- Joins a vehicle's front cover to the foot of its mast, so that the cover can be taken off forward. The cover weighs about 4 kg and hangs on four such points.
- Datum: the axis of an M6 screw that comes from behind through the foot, at the foot's front face.
- The cover's rear edge is 61 ahead. There its inner side face is 53 outboard, and it closes in by 1.2 degrees going forward.
- The cover is ABS, 4 thick, painted outside; nothing may show there.
- A mast post stands in between, from 20 to 60 outboard and up to 60 ahead.
- Indoors, with vibration from floor joints. The cover comes off for service.
- 160 a year, for both sides of the vehicle.

No screw may show, so the bracket is bonded to the inside of the cover and takes its screw from behind. I choose ABS because the cover is ABS: one adhesive suits both faces, and they expand alike.

The post is in the way, so the shape is a crank. An arm 20 x 20 runs forward beside the post, with 8 mm of air, then turns outboard to a pad 51 long and 20 high. The pad's face follows the cover's 1.2 degrees and leaves 0.2 for adhesive. Its area of about 1,000 mm² carries only about 10 N of the cover's weight.

The arm's end is drilled 8 mm, 14 deep, for an M6 insert set in hot, since threads cut in ABS would wear with every removal. The usual M6 insert of this kind needs 8 mm; in a hole 1 mm smaller it pushes up too much melt to sit flush against the foot. At its thinnest, the wall beside the hole is 4 mm. The outline is milled from a block, with radii of 6.5 and 15 in the bends. Turned over, the same piece serves the other side.

The model, in build123d:

```python
"""Cover bracket. Bonded into the cabinet cover's side, and screwed to the mast's foot.
The origin is on the screw's axis at the cover's rear edge, 61 ahead of the foot's front face; X points forward and Y outboard."""

from math import radians, tan
from build123d import *

HALF_L = 650
POST_X = 685
POST_D = 70
MAST_FOOT_T = 10
CABINET_WALL = 4
CABINET_X = POST_X + POST_D / 2 + 1
NOSE_HALF = 547
DRAFT = 1.2
BRACKET_Y = 490
BACKPLATE_X = HALF_L + MAST_FOOT_T
UP = (Align.CENTER, Align.CENTER, Align.MIN)
CUT = Mode.SUBTRACT
PX = (1, 0, 0)
NX = (-1, 0, 0)
PY = (0, 1, 0)
PZ = (0, 0, 1)
NZ = (0, 0, -1)


def at(x=0, y=0, z=0, way=PZ, across=None):
    """A place whose Z points along way, and its X along across."""
    return Location(Plane((x, y, z), across or (PY if abs(way[0]) > 0.9 else PX), way))


def rod(d, z0, z1, places=((0, 0),), mode=Mode.ADD):
    with Locations(*places), Locations((0, 0, min(z0, z1))):
        Cylinder(d / 2, abs(z1 - z0), align=UP, mode=mode)


def holes(places, d, depth=None):
    """Through holes, or holes that go depth down from their places."""
    if depth:
        rod(d, -depth, 0, places, CUT)
    else:
        with Locations(*places):
            Hole(d / 2)


def drilled(places, d, depth):
    """Blind holes that end in the drill's point."""
    holes(places, d, depth)
    with Locations(*places), Locations(at(z=-depth, way=NZ)):
        Cone(d / 2, 0, 0.3 * d, align=UP, mode=CUT)


def outline(*corners):
    """A sketch through corners (x, y) or (x, y, radius)."""
    with BuildSketch() as sketch:
        points = [c[:2] for c in corners]
        area = sum(a[0] * b[1] - a[1] * b[0] for a, b in zip(points, points[1:] + points[:1]))
        Polygon(*(points if area > 0 else points[::-1]), align=None)
        for x, y, r in [c for c in corners if len(c) == 3]:
            fillet(sketch.vertices().sort_by_distance((x, y, 0))[0], r)
    return sketch.sketch


back, y = BACKPLATE_X - CABINET_X, NOSE_HALF - CABINET_WALL - BRACKET_Y - 0.2
slope = tan(radians(DRAFT))
with BuildPart() as part:
    extrude(
        Pos(0, 0, -10) * outline((back, -8), (25, -8, 15), (55, y - 55 * slope - 12), (55, y - 55 * slope), (4, y - 4 * slope), (4, 12, 6.5), (back, 12)),
        20, dir=PZ
    )
    drilled([at(back, 0, 0, NX)], 8, 14)

result = part.part
```
